Design the piece that closes the driven end of a robot vacuum cleaner's brush roller and takes the torque into it: 0.11 N m at most, at 1,350 rpm. Take the end face of the roller's ABS core as datum. The core is 20 mm in diameter, with a 13 mm bore, whose mouth has a 1.2 mm chamfer at 45° to clear a fillet at the root of a plug, and a notch across its end 3 mm wide and 2.5 deep; a soft ring of 23 mm surrounds it and ends at the same face.

A steel hexagon, 8 mm across flats, comes from outside and ends 0.8 mm inside the datum. The gearbox's bearing stands 4.0 mm outside it. Between the two a felt washer, 14 mm outside, 10 inside and 1.5 thick, is bonded to your piece to keep hair out. Owners pull the roller off the hexagon by hand to clean it. 300,000 a year.

ABS matches the core, so the two can be welded into one. The piece is a plain two-plate injection moulding.

The flange is 2.2 mm thick. With the felt that makes 3.7 mm of the 4.0 available, a running gap of 0.3. Its 24 mm diameter covers the end of the soft ring. The plug, 13.04 mm in diameter and 7 long, centres the piece in the bore. A cross key 2.9 mm wide and 2.3 deep fits the notch and carries the torque, so the weld only has to hold the piece in place.

The socket is 8.25 mm across flats, loose enough to slide on by hand. The hexagon enters it by 3.0 mm. With this play it drives by its six corners, which press on the socket's flats about 2.1 mm from their middles. Shared among the six, 0.11 N m puts about 9 N on each. Once a corner has bedded in by some 0.02 mm, it bears on a strip 0.3 mm wide at about 10 MPa, a quarter of the 40 MPa at which ABS yields. The socket is 7.2 mm deep, so the hexagon never touches its rounded floor. At its corners 1.8 mm of plug wall remains.

The model, in build123d:

```python
"""Roller drive end."""

from functools import cache
from build123d import *

DRAFT = 0.6
ROOT_R = 1.1  # inside corners of the mouldings
PRESS = 0.04
AXLE_HEX = 8
CORE_D = 20
CORE_BORE = 13
END_D = 24
END_T = 2.2


def plate(x0, x1, y0, y1, radius=0, grow=0):
    x0, x1, y0, y1 = min(x0, x1), max(x0, x1), min(y0, y1), max(y0, y1)
    with BuildSketch() as sketch:
        with Locations(((x0 + x1) / 2, (y0 + y1) / 2)):
            if radius:
                RectangleRounded(x1 - x0 + 2 * grow, y1 - y0 + 2 * grow, radius + grow)
            else:
                Rectangle(x1 - x0 + 2 * grow, y1 - y0 + 2 * grow)
    return sketch.sketch


def discs(diameter, *places, bore=0):
    with BuildSketch() as sketch:
        with Locations(*(places or [(0, 0)])):
            Circle(diameter / 2)
            if bore:
                Circle(bore / 2, mode=Mode.SUBTRACT)
    return sketch.sketch


def hexagon(across_flats):
    with BuildSketch() as sketch:
        RegularPolygon(across_flats / 2, 6, major_radius=False)
    return sketch.sketch


def prism(sketches, start, end, taper=DRAFT, plane=Plane.XY):
    """Sketches extruded from the level start, where they have their size, to end, narrowing on the way."""
    solids = []
    for face in (f for sketch in (sketches if isinstance(sketches, list) else [sketches]) for f in sketch.faces()):
        solid = Solid.extrude(face.moved(Pos(0, 0, start)), (0, 0, end - start))
        if taper:
            walls = [f for f in solid.faces() if abs(f.normal_at().Z) < 0.5]
            solid = solid.draft(walls, Plane((0, 0, start), z_dir=(0, 0, end - start)), taper)
        solids.append(solid.moved(plane.location))
    return Part(solids)


def pad(sketches, start, end, taper=DRAFT, plane=Plane.XY):
    add(prism(sketches, start, end, taper, plane).solids())


def pocket(sketches, start, end, taper=DRAFT, plane=Plane.XY):
    add(prism(sketches, start, end, taper, plane).solids(), mode=Mode.SUBTRACT)


def nearest(shapes, *point):
    return shapes.sort_by(lambda shape: shape.distance_to(point))[0]


def roller_end(hub):
    """z = 0 against the core; the plug points to +z."""
    with BuildPart() as part:
        pad(discs(END_D), -END_T, 0, 0)
        pad(discs(CORE_BORE + PRESS), 0, 7)
        fillet(nearest(part.edges(), -CORE_BORE / 2, 0, 0), ROOT_R)
        pad(plate(-CORE_D / 2 + 0.3, CORE_D / 2 - 0.3, -1.45, 1.45), 0, 2.3, 0)
        if hub:
            pocket(discs(CORE_BORE - 3.2, bore=hub), 7, 0)
    return part.part


@cache
def make_roller_drive_end():
    with BuildPart() as part:
        add(roller_end(0))
        pocket(hexagon(AXLE_HEX + 0.25), -END_T, 5)
        fillet(nearest(part.faces(), 0, 0, 5).edges(), ROOT_R)
    return part.part


result = make_roller_drive_end()
```
